Job: tie a sloping joint seat to the top and bottom of a motion platform's deck frame, standing upright at the seat's inner end.

Datum: the line where the seat's back meets the underside of the deck's corner plate. Distances run inward and down from it.
- The seat's back falls inward at 45°, to 52 mm in and 52 mm down. The joint's axis crosses it 25.2 mm in and 25.2 mm down.
- The corner plate is level. Seat and corner plate are 5 mm thick, can be slotted, and stay joined to this part for good.
- A level ring, 5 mm thick, has its top 57 mm down. It can be drilled and slotted from 52 to 100 mm in. The ring must come off again, with tools from below only.
- The leg's force on the seat is up to 5.4 kN, in changing directions.

Indoor use; 144 pieces a year.

Two neighbours are welded and one is unscrewed, and that shapes the plate. It is 5 mm S235, laser-cut and tumbled, 94 mm long and 57 mm high, with one edge at 45° against the seat.

Tabs of 24 mm enter seat and corner plate by 4.5 mm and locate the gusset for welding. The seat's tab sits level with the joint's axis, 43.5 mm to its side. The corner where seat and corner plate meet is cut back to a 5.7 mm upright edge, clear of their weld.

For the ring I cut a T-slot into the lower edge. It takes an M8 screw from below and a bar nut of 20 x 14 x 8 mm, which can't turn in it. The nut bears on (20 - 8.4) x 5 = 58 mm², about 160 MPa with the screw tightened to 15 Nm.

A 12 mm toe beside it enters the ring and takes force along the plate off the screw: 5400 / (12 x 5) = 90 MPa of shear at worst.

The part in CadQuery (millimetres):

```python
"""Gusset. The sketch's x runs inward and its y up, from the deck's centre at floor level; the brief's datum lies at x = -175.7, y = 527."""

import math
import cadquery as cq

THICK = 5
PLAY = 0.2  # of a tab in its slot
DECK_RADIUS = 250
DECK_SPREAD = 171
DECK_TOP, UPPER_Z = 537, 470
SEAT_SLOPE = 45  # the seat faces the middle of the leg's swing
UPPER_Y = -math.sqrt(DECK_RADIUS**2 - DECK_SPREAD**2)
SEAT_NORMAL = cq.Vector(0, math.cos(math.radians(SEAT_SLOPE)), math.sin(math.radians(SEAT_SLOPE)))
YOKE_HEIGHT = 40
DECK_UNDER = DECK_TOP - THICK
CORNER_UNDER = DECK_UNDER - THICK
RING_TOP = 470
SEAT_BACK = cq.Plane(
    origin=cq.Vector(DECK_SPREAD, UPPER_Y, UPPER_Z) + SEAT_NORMAL * (YOKE_HEIGHT + THICK),
    xDir=(1, 0, 0),
    normal=SEAT_NORMAL * -1,
)
SEAT_UP = (CORNER_UNDER - SEAT_BACK.origin.z) / math.cos(math.radians(SEAT_SLOPE))
SEAT_DOWN = 38
SEAT_TAB = 24
GUSSET_END = -76
GUSSET_TAB = -127
GUSSET_SCREW = -105
GUSSET_TOE, TOE = -87, 12  # a tab in the ring, which takes the shear off the gusset's screw
T_SLOT, T_NUT = 23, 8  # depth, nut's seat from the edge
SLOT_NUT = (20, 14, 8)  # it bears on 58 mm2 of the plate: 160 MPa with the screw tightened to 15 Nm
T_NUT_SLOT = (SLOT_NUT[0] + 2 * PLAY, SLOT_NUT[2] + 2 * PLAY)


def on_edge(plane, along, out):
    """The (y, z) of a point of a slanted plate."""
    return plane.toWorldCoords((0, along, out)).toTuple()[1:]


def tab(point, width, height, angle=0):
    return (
        cq.Workplane("XY")
        .rect(width, height)
        .extrude(THICK)
        .rotate((0, 0, 0), (0, 0, 1), angle)
        .translate((point[0], point[1], 0))
    )


def t_slot(x, edge, way):
    """Room for an M8 screw and its nut, from a plate's edge."""
    screw = cq.Workplane("XY").moveTo(x, edge + way * T_SLOT / 2).rect(8.4, T_SLOT).extrude(THICK)
    nut = cq.Workplane("XY").moveTo(x, edge + way * (T_NUT + T_NUT_SLOT[1] / 2)).rect(*T_NUT_SLOT).extrude(THICK)
    return screw.union(nut)


head, foot = on_edge(SEAT_BACK, SEAT_UP - 8, 0), on_edge(SEAT_BACK, -SEAT_DOWN, 0)
result = (
    cq.Workplane("XY")
    .polyline([(head[0], CORNER_UNDER), head, foot, (foot[0], RING_TOP), (GUSSET_END, RING_TOP), (GUSSET_END, CORNER_UNDER)])
    .close()
    .extrude(THICK)
    .union(tab((GUSSET_TAB, CORNER_UNDER), SEAT_TAB, 2 * THICK - 1))
    .union(tab(on_edge(SEAT_BACK, 0, 0), SEAT_TAB, 2 * THICK - 1, -SEAT_SLOPE))
    .union(tab((GUSSET_TOE, RING_TOP), TOE, 2 * THICK - 1))
    .cut(t_slot(GUSSET_SCREW, RING_TOP, 1))
)
```
